A belt tensioner damps its arm by friction, and this part carries the lining. It turns with the arm through 30°, in a closed cup at up to 120 °C. Quantity: 100,000 a year.

Datum: pivot axis; z 0 at the arm's front, negative to the engine; angles anticlockwise.

- Spring: 7.14 mm wire at radius 26, ending at 180°, z -15. It pushes the part anticlockwise with up to 1,615 N, against a step on the arm at 190°. The same force presses outward at 90°, where the coil's outside has a radius of 29.57 mm. The coil drops 7.4 mm a turn and opens by 0.5 mm at full lift.
- Arm: web at z -11.5, with a window from 179° to 190°, radius 22 to 30, for locating the part. A thrust washer covers the window at z -8.
- Housing: friction bore of radius 33, z -12 to -22.6. Leave at least 1.3 mm for the lining.

Only 3.4 mm lies between coil and bore, and the lining needs part of it. That leaves a wall of 2 mm to spread 1,615 N, so the shoe is steel. The outline is the same all the way through apart from a few steps in height, which suits pressing from powder and sintering, with one punch for each level.

The curved pad runs from 45° to 145°, centred near the coil's push. Three shallow dovetails in its outside hold the lining. A 2.1 mm link joins it to the heel; its inner radius of 30.1 mm clears the coil as that opens.

The heel fills the 10° between the wire's end and the arm's step, so the spring clamps it without backlash. A lug on the heel stands in the arm's window with 0.5 mm of play. At the free end a 1.8 mm shelf lies between coil and web.

CAD program (CadQuery, mm):

```python
"""Damper shoe. Takes the wire's end on its heel, and spreads the coil's push over the lining."""

from math import cos, radians, sin, tan
import cadquery as cq

WIRE = 7.14
COIL_R = 26
FRONT_END = 180  # angle at which the spring's wire ends
COIL_OUTER_R = COIL_R + WIRE / 2
SHOE_FROM, BAND_TO, HEEL_TO = FRONT_END - 135, FRONT_END - 40, FRONT_END + 10
SHOE_R = 31.6
SHOE_FACE = -11.7
SHOE_BACK = -22
LINK_INNER_R, LINK_R = 30.1, 32.2  # from pad to heel, clear of the opening coil
HEEL_INNER_R, HEEL_BACK, SHELF_ARC, SHELF_BACK = 22.5, -18.4, 25, -13.5
LUG_R = 29.5
LUG_FACE = -8.5
DOVETAILS, DOVETAIL_WIDTH, DOVETAIL_DEPTH = (SHOE_FROM + 10, SHOE_FROM + 47, SHOE_FROM + 84), 3.6, 0.5


def polar(r, angle):
    return r * cos(radians(angle)), r * sin(radians(angle))


def sector(r_in, r_out, start, end, to_z):
    """Part of a ring, from the shoe's face to a level."""
    middle = (start + end) / 2
    return (
        cq.Workplane("XY", origin=(0, 0, SHOE_FACE))
        .moveTo(*polar(r_in, start))
        .lineTo(*polar(r_out, start))
        .threePointArc(polar(r_out, middle), polar(r_out, end))
        .lineTo(*polar(r_in, end))
        .threePointArc(polar(r_in, middle), polar(r_in, start))
        .close()
        .extrude(to_z - SHOE_FACE)
    )


shoe = sector(COIL_OUTER_R, SHOE_R, SHOE_FROM, BAND_TO + 5, SHOE_BACK).union(
    sector(LINK_INNER_R, LINK_R, BAND_TO, HEEL_TO, SHOE_BACK)
)

# Dovetails are widest at their floor, and run out through the pad's outer face
floor_r, mouth_r = SHOE_R - DOVETAIL_DEPTH, SHOE_R + DOVETAIL_DEPTH
floor_y = DOVETAIL_WIDTH / 2
mouth_y = floor_y - 2 * DOVETAIL_DEPTH / tan(radians(60))
for angle in DOVETAILS:
    shoe = shoe.cut(
        cq.Workplane("XY", origin=(0, 0, SHOE_FACE))
        .transformed(rotate=(0, 0, angle))
        .polyline([(floor_r, -floor_y), (mouth_r, -mouth_y), (mouth_r, mouth_y), (floor_r, floor_y)])
        .close()
        .extrude(SHOE_BACK - SHOE_FACE)
    )

# Heel with its lug, and the shelf that lies between the front coil and the arm's web
shoe = (
    shoe.union(sector(HEEL_INNER_R, LINK_INNER_R, FRONT_END, HEEL_TO, HEEL_BACK))
    .union(sector(HEEL_INNER_R, LUG_R, FRONT_END, HEEL_TO, LUG_FACE))
    .union(sector(HEEL_INNER_R, COIL_OUTER_R, SHOE_FROM, SHOE_FROM + SHELF_ARC, SHELF_BACK))
)

result = shoe
```
